- Seals the gate of a warm, humid chamber against a door that slides sideways across it, 160 mm each way, many times a day.
- Datum: the chamber's floor, and the middle of the gate. The gate is 124 mm wide and 84 mm high. A bar across its foot, flush with the chamber's face, fills the lowest 15 mm.
- The door's inner face runs 3 mm in front of the chamber's face. Its lower edge is 1.5 mm over the floor. Shut, it covers at least 85 mm to each side of the middle and more than 100 mm of height. Its edges are bevelled by 1.5 mm.
- A sample tray passes out through the gate, from 16 mm over the floor upward.
- The door's drive has about 20 N to spare.
- Needed: 120 a year.

A sliding door wipes its seal instead of pressing on it, so the seal must be soft and slippery. I use foam with a slippery face, 4 mm thick. The door squeezes it to 3 mm, and its bevel of 1.5 mm is deeper than that 1 mm, so the edge rides up without catching. I allow 5 N of drag, a quarter of what the drive can spare.

It is one closed frame, 140 x 93 mm outside, with no joint to leak. The sides are 8 mm wide and the top 10 mm. The lower strip is 14 mm: it lies on the bar and ends level with the bar's top, 15 mm up, so the tray passes 1 mm over it. It starts 1 mm over the floor.

The outer corners are rounded by 5 mm, the inner ones by 1 mm.

At this number it is cut from sheet by laser. A cutting die would save little.

CAD program (OpenSCAD, mm):

```openscad
// Door gasket, at its free thickness. Drawn where it sits in the product: the chamber's floor is at z = 481, the middle of the gate at x = 240, the chamber's face at y = -92, and the door runs on the -y side.

$fn = 96;

TABLE_Z = 481;
HOOD = [-134, 318, -92, 316];  // the bridge, which is also the climate chamber
TRAY_GATE = [178, 302, 565];
THRESHOLD = [6, 15];
GASKET_T = 4;  // soft foam with a slippery face: the door wipes it down to 3, against 5 N of drag

left = TRAY_GATE[0];
right = TRAY_GATE[1];
top = TRAY_GATE[2];

module oblong(x0, x1, y0, y1, r) {
    translate([x0 + r, y0 + r])
        offset(r = r)
            square([x1 - x0 - 2 * r, y1 - y0 - 2 * r]);
}

module gasket() {
    translate([0, HOOD[2], 0])
        rotate([90, 0, 0])
            linear_extrude(height = GASKET_T)
                difference() {
                    oblong(left - 8, right + 8, TABLE_Z + 1, top + 10, 5);
                    oblong(left, right, TABLE_Z + THRESHOLD[1], top, 1);
                }
}

gasket();
```
